Spray nozzles hang from a drone's arms on stiff rods, and crops or hands will knock them. This is the hanger between arm and rod. It has to let the rod give way under 20 N at the nozzle, 252 mm below the arm's mounting face, and bring it back upright.

Taking that face as Z = 0: two M3 screws with 5.5 mm heads enter it from below, 14.5 mm either side of the rod's axis. The rod is 16 mm in diameter. A plug in its upper end has a 1 mm rim, and the rim's top should stop at Z = -27. A hose clamp on the rod begins at Z = -66. The rod is pushed in from below and hangs with its nozzle, about 0.1 kg in all; it should need no further fastening.

Wet with pesticide most of the day. 800 a year.

A rigid hanger would pass each knock into the rod, so this one is the spring: a single moulding in TPU, a tough elastomer that can be injected like a plastic. It must be an ether-based grade of about 95 Shore A: ester-based ones break down when they are constantly wet, and much harder ones would hardly bend.

The flange is 3 mm thick and 41.6 x 22.6 mm, with 3.4 mm holes for the two screws. From it a round skirt hangs to Z = -58, slightly tapered to leave the mould, and ends 8 mm above the hose clamp.

The lower bore is 15.5 mm for the 16 mm rod and grips it over about 30 mm, so friction alone carries the 0.1 kg. A solid 3 mm web above it, with its underside at Z = -27, stops the rod's plug and sets the nozzle's height.

Above the web the skirt is hollow, with a wall of about 3 mm. Bending takes place mainly there, over the 21 mm between flange and web. With a modulus of about 50 MPa, 20 N at the nozzle tilts the rod by some 14 degrees. The return from a 20 N knock is to be tested.

Screw heads alone would hold the flange too weakly. A 20 N knock across the line of the screws puts 20 x 252 = 5040 N mm on them, and the flange's edge is only 11.3 mm away: that pulls each screw with 223 N, or 15 MPa under its head, and the head could pull through the TPU. So each head bears on a 1.5 mm stainless steel plate with a 3.4 mm hole, cut to the outline of the flange's end and hollowed to 23 mm diameter round the skirt, with its two points blunted to 2 mm. Over the plate's 190 mm² the 223 N come to about 1.2 MPa. A plain 7 mm washer would run into the skirt. The arm's designer is asked for M3 x 10 screws, 2 mm longer than without the plates; they enter the arm by 10 - 3 - 1.5 = 5.5 mm.

The part in CadQuery (millimetres):

```python
"""Nozzle root. It hangs from z = 0, the arm's mounting face. ROD_TOP and ROOT_END are counted from the arm's axis, which lies POD_HALF above that face."""

import cadquery as cq

M3_CLEAR = 3.4
SOFT_FIT = 0.97  # the lower bore, as a share of the rod's diameter
POD_HALF = 18
NOZZLE_SCREW_Y = 14.5
ROD_D = 16
ROD_TOP = -46
ROD_PLUG_RIM = (15.8, 1)
ROOT_FLANGE, ROOT_END = 3, -76  # under the flange, each screw's head bears on a steel plate 1.5 thick


def turned(points):
    """Revolves (radius, z) points about Z."""
    return cq.Workplane("XZ").polyline(points).close().revolve(360, (0, 0), (0, 1))


end, seat = ROOT_END + POD_HALF, ROD_TOP + ROD_PLUG_RIM[1] + POD_HALF

stem = turned([(0, -1), (11.2, -1), (10.2, end + 1), (9.4, end), (0, end)])
lower_bore = cq.Workplane("XY", origin=(0, 0, end)).circle(ROD_D * SOFT_FIT / 2).extrude(seat - end)
upper_bore = turned([(0, 0), ((ROD_D + 0.6) / 2, 0), ((ROD_D - 0.8) / 2, seat + 3), (0, seat + 3)])

root = (
    cq.Workplane("XY")
    .slot2D(2 * NOZZLE_SCREW_Y - 10 + 22.6, 22.6, 90)
    .extrude(-ROOT_FLANGE)
    .union(stem)
    .cut(lower_bore)
    .cut(upper_bore)
    .pushPoints([(0, NOZZLE_SCREW_Y), (0, -NOZZLE_SCREW_Y)])
    .hole(M3_CLEAR, ROOT_FLANGE)
)

result = root
```
